- Bottom plate of a small corner cover on a mobile robot. It also holds the cover's lower edge to the frame, where no screwdriver reaches.
- Datum: a scanner's upright axis, and the outer face of the frame's side web; x toward the robot's end, y outward.
- Web: 6 mm steel. It may be slotted at x = -255 and -190. From x = -120 it bends inward at 45°.
- Cover band, 2 mm: its outer face runs from y = 20 at x = -283 to y = 62 at x = -150, then straight on.
- Scanner head: 60 mm in diameter, at y = 2. The cover must come off without touching it.
- The next cover's plate begins at x = 0, and on the inward side at y = -31. That cover comes off first.
- Load: a hand's pull, 250 N.
- Keep 3 mm from the frame elsewhere.
- 120 a year.

With no room for a screw, the plate hooks into the web. Two hooks pass through slots: a neck 12 mm wide and, behind the web, a barb that stands out 5 mm. The next cover, only 1 mm away, is taken off first; then this one is slid about 5 mm toward the robot's end and drawn straight out.

That movement shapes the scanner's cut-out. It is 33 mm from the axis, which is 3 mm round the head, plus 5 mm on the side that slides toward it. The cut-out is open inward, so the plate leaves past the head, and a strip 25 mm wide remains under the band.

The plate is DC01, laser cut and 3 mm thick, a step up from the 2 mm band because of the hooks. Two necks of 36 mm² carry 250 N at 3.5 MPa. The barbs bear more: 125 N at the tip of one, 5 mm out, bends its root of 6 x 3 mm at 35 MPa, a quarter of DC01's yield of 140 MPa. They have 0.4 mm of play on each side of the web.

The outer edge follows the inside of the band, to which it is welded before coating.

CAD program (CadQuery, mm):

```python
"""Corner sole. It slides toward the end until its hooks are free, and then off to the side, past the scanner's head.

The origin is the robot's centre, and outward is -y: the scanner's axis is at (925, -700), and the web's outer face at y = -698. The underside is at z = 0.
"""

import cadquery as cq

SHEET = 2
THICK_SHEET = 3
WEB = 6
GAP = 1  # the seam to the next cover's plate
BODY_Y = 760
WAIST_X, WAIST_Y = 935, 700
PANEL_X = 640
LOWER_PLAN = [(PANEL_X + 2, -718), (775, -BODY_Y), (960, -BODY_Y)]
HOOKS, HOOK, HOOK_PLAY = (670, 735), (12, 5, 6), 0.4  # the corner cover's sole hooks into the side web: neck, barb and head
COVER_PLAY = 3
SCANNER_HEAD = (60, 52)
LOW_SCANNER = (925, -700)
FRAME_X = WAIST_X - SHEET
FRAME_Y = WAIST_Y - SHEET
WING = 128


def inset(path, distance):
    """An open path moved to its left."""
    normals = [cq.Vector(a[1] - b[1], b[0] - a[0]).normalized() for a, b in zip(path, path[1:])]
    shifts = [(m + n) * (distance / (1 + m.dot(n))) for m, n in zip(normals[:1] + normals, normals + normals[-1:])]
    return [(p[0] + s.x, p[1] + s.y) for p, s in zip(path, shifts)]


LINER_Y = WAIST_Y + COVER_PLAY
SCANNER_ROOM = SCANNER_HEAD[0] + 2 * COVER_PLAY

(x, y), (neck, barb, head), r = LOW_SCANNER, HOOK, SCANNER_ROOM / 2
outside, inside = -FRAME_Y - HOOK_PLAY, WEB - FRAME_Y + HOOK_PLAY

# the plate between the cover band and the frame, whose corner is cut at 45 degrees
start, corner, _ = inset(LOWER_PLAN, SHEET)
end, top = x - GAP, y + r - GAP
side, wing_x = FRAME_Y + COVER_PLAY, FRAME_X - WING + COVER_PLAY
plate = (
    cq.Workplane("XY")
    .polyline([
        start,
        corner,
        (end, corner[1]),
        (end, top),
        (wing_x + side + top, top),
        (wing_x, -side),
        (PANEL_X + 2 + GAP, -side),
    ])
    .close()
    .extrude(THICK_SHEET)
    .edges(cq.selectors.NearestToPointSelector((*corner, THICK_SHEET / 2)))
    .fillet(SHEET)
)

# room for the scanner's head, also while the sole slides
scanner_room = (
    cq.Workplane("XY")
    .moveTo(x, y - r)
    .lineTo(x - barb, y - r)
    .tangentArcPoint((x - r - barb, y), relative=False)
    .lineTo(x - r - barb, 0)
    .lineTo(x, 0)
    .close()
    .extrude(THICK_SHEET)
)
result = plate.cut(scanner_room)

for u in HOOKS:
    hook = (
        cq.Workplane("XY")
        .polyline([
            (u - 1.5 * neck, -LINER_Y),
            (u + 1.5 * neck, -LINER_Y),
            (u + 1.5 * neck, outside),
            (u + neck / 2, outside),
            (u + neck / 2, inside + head),
            (u - neck / 2 - barb, inside + head),
            (u - neck / 2 - barb, inside),
            (u - neck / 2, inside),
            (u - neck / 2, outside),
            (u - 1.5 * neck, outside),
        ])
        .close()
        .extrude(THICK_SHEET)
    )
    result = result.union(hook)
```
